When the robot is out of the water it stands on four of these, which keep its propulsion off the ground.

Heights from the floor: a bought rubber foot takes the first 15 mm and has an M6 stud 16 long pointing up. The arm's lower plate has its underside at 211 and a 16.3 mm hole. The upper plate's underside is at 271, and an M6 x 25 countersunk screw comes down through it and a cap, 11 mm in all. Both plates are 6 mm plastic. Tightening the screw must not bend the upper plate toward the lower one.

If the robot rocks onto two legs, each carries 125 N. Dragged across a deck, the foot may see as much sideways. It stays in salt water for hours at a time. Forty a year.

Sideways load decides the section. 125 N at the floor, 211 mm below the lower plate, makes 26 N m. The 16 mm spigot that passes the plate has a section modulus of 402 mm³, so it sees 66 MPa. That is well within 6061-T6, which is also light and resists seawater once anodised. The foot's stud and the screw are stainless steel, which would corrode the aluminium in a wet thread, so both go in with a medium threadlocker that seals it.

The leg is turned from 20 mm bar. Below the plate it keeps the full 20 mm for 196 mm, down to the rubber foot. The step to the spigot forms a shoulder that bears under the lower plate: about 105 mm², so 1.2 MPa on the plastic at 125 N. The spigot is 60 long and ends under the upper plate, so the screw clamps that plate against metal.

Both ends have an M6 thread 18 deep in a hole 22 deep. That takes the foot's 16 mm stud whole, and the 14 mm of screw that comes through. The ends are chamfered 0.5.

The part in CadQuery (millimetres):

```python
"""Leg, upright; z = 0 is its shoulder, 211 above the floor."""

import cadquery as cq

KEEL_Z = 211  # underside of the arm's lower plate, above the floor
PLATE_T = 6
FLOAT_H = 54
FLOAT_Z = KEEL_Z + PLATE_T
DECK_Z = FLOAT_Z + FLOAT_H
M6_TAP = 5
POST_D = 20
SPIGOT_D = 16
POST_THREAD, POST_DRILL = 18, 22
FOOT_H = 15
below = KEEL_Z - FOOT_H

top = DECK_Z - KEEL_Z
post = (
    cq.Workplane("XY", origin=(0, 0, -below))
    .circle(POST_D / 2)
    .extrude(below)
    .union(cq.Workplane("XY").circle(SPIGOT_D / 2).extrude(top))
    .faces("<Z or >Z")
    .edges()
    .chamfer(0.5)
)
for end in (">Z", "<Z"):
    post = (
        post.faces(end)
        .workplane(origin=(0, 0, 0))
        .cboreHole(M6_TAP, 6, POST_THREAD, POST_DRILL)
    )

result = post
```
